Five small pumps hang in a row on an upright panel inside a housing, and whatever drips from their valves and tube joints has to be caught before it spreads over the floor. Measured from the panel's left edge, the pumps span 9 to 289 mm; their wet faces stand up to 27 mm off the panel. A door closes the space, and its foot flange begins 47.5 mm from the panel. A partition's foot ends 5 mm to the left of the panel's edge. Beside the door the partition has an upright flange, which reaches 17 mm past that edge across the tray's way out, but begins 22 mm above the floor. The liquids are dilute acid, permanganate, oxalate and water. The largest syringe stroke is 10 mL, and the water pump moves 100 mL a minute. It should come out for wiping once the door is off. Quantity: 100 a year.

The floor space is a strip 47.5 mm deep, so the tray is long and narrow: 298 × 44 mm, set 1.5 mm off the panel and 2 mm short of the door's flange. It reaches 9 mm past the outer pumps at each end and well beyond their wet faces.

Its rim is 18 mm high, so it slides out 4 mm below the partition's flange. Inside, 295.6 × 41.6 × 16.8 mm hold about 0.2 L: twenty full syringe strokes, but only two minutes of a broken water tube. It is meant for drips and has no sensor.

The tray is 5052 aluminium, 1.2 mm thick, laser cut with relieved corners and folded up on four sides. The corners are welded shut, then the whole is powder coated against the acid. Walls that ended with their bends would leave their inner edges 3.4 mm apart, nearly three times the sheet's thickness and too wide to weld. Above its bend every wall therefore runs on by 2.3 mm at both ends, which brings the edges within 0.14 mm of each other and still lets them pass in folding. The relief left below them, 3.6 × 3.6 mm and as high as the bends, 2.4 mm, is filled with rod over a copper backing. It lies loose on the floor, with no screw holes that could leak.

CAD program (build123d, mm):

```python
"""Pump tray.

Drawn from the machine's front left corner, on the bench: the panel's left edge is at x = 548, its pump side at
y = 606.5 and the floor's top at z = 22.5. The door lies toward +y.
"""

from build123d import *

UP = (0, 0, 1)
RIGHT = (1, 0, 0)
LEFT = (-1, 0, 0)
REAR = (0, 1, 0)
FRONT = (0, -1, 0)
FOOT_H = 20
FLOOR_T = 2.5
FLOOR_Z = FOOT_H + FLOOR_T
SKIN = 1.2
FLANGE = 18
DRIP_H = 18
WELD_GAP = 0.1  # lets the walls pass each other in folding
PUMP_TRAY = (548, 846, 608, 652)


def block(x, y, z, mode=Mode.ADD):
    with Locations((sum(x) / 2, sum(y) / 2, sum(z) / 2)):
        Box(abs(x[1] - x[0]), abs(y[1] - y[0]), abs(z[1] - z[0]), mode=mode)


def flange(a, b, out, up, reach=FLANGE, t=SKIN, radius=None):
    """Folds a flange off a sheet's edge, with a relief at each end. a to b is the outside corner, the sheet runs
    toward it along out, and the flange stands along up."""
    a, b = Vector(a), Vector(b)
    if (b - a).cross(Vector(out)).dot(Vector(up)) < 0:
        a, b = b, a
    plane, length, r = Plane(origin=a, x_dir=out, z_dir=b - a), (b - a).length, (radius or t) + t
    with Locations(plane.location * Pos(0, 0, length / 2)):
        Box(r, t, length, align=(Align.MAX, Align.MIN, Align.CENTER), mode=Mode.SUBTRACT)
    with Locations(plane.location * Pos(0, 0, -t / 2), plane.location * Pos(0, 0, length + t / 2)):
        Box(r + t, t, t, align=(Align.MAX, Align.MIN, Align.CENTER), mode=Mode.SUBTRACT)
    with BuildSketch(plane) as section:
        with Locations((-r, r)):
            Circle(r)
            Circle(r - t, mode=Mode.SUBTRACT)
        Rectangle(r, r, align=(Align.MAX, Align.MIN), mode=Mode.INTERSECT)
        with Locations((0, r)):
            Rectangle(t, reach - r, align=(Align.MAX, Align.MIN))
    extrude(section.sketch, amount=length, dir=plane.z_dir)


def spill_tray(x0, x1, y0, y1):
    """Its corners are welded shut."""
    r = 2 * SKIN
    block((x0, x1), (y0 + r, y1 - r), (FLOOR_Z, FLOOR_Z + SKIN))
    block((x0 + r, x1 - r), (y0, y1), (FLOOR_Z, FLOOR_Z + SKIN))
    for x, out in ((x0, LEFT), (x1, RIGHT)):
        flange((x, y0 + r + SKIN, FLOOR_Z), (x, y1 - r - SKIN, FLOOR_Z), out, UP, DRIP_H)
    for y, out in ((y0, FRONT), (y1, REAR)):
        flange((x0 + r + SKIN, y, FLOOR_Z), (x1 - r - SKIN, y, FLOOR_Z), out, UP, DRIP_H)
    end, upright = SKIN + WELD_GAP, (FLOOR_Z + r, FLOOR_Z + DRIP_H)  # above their bends the walls run on to the corners, for the weld
    for x in ((x0, x0 + SKIN), (x1 - SKIN, x1)):
        block(x, (y0 + end, y1 - end), upright)
    for y in ((y0, y0 + SKIN), (y1 - SKIN, y1)):
        block((x0 + end, x1 - end), y, upright)


with BuildPart() as tray:
    spill_tray(*PUMP_TRAY)

result = tray.part
```
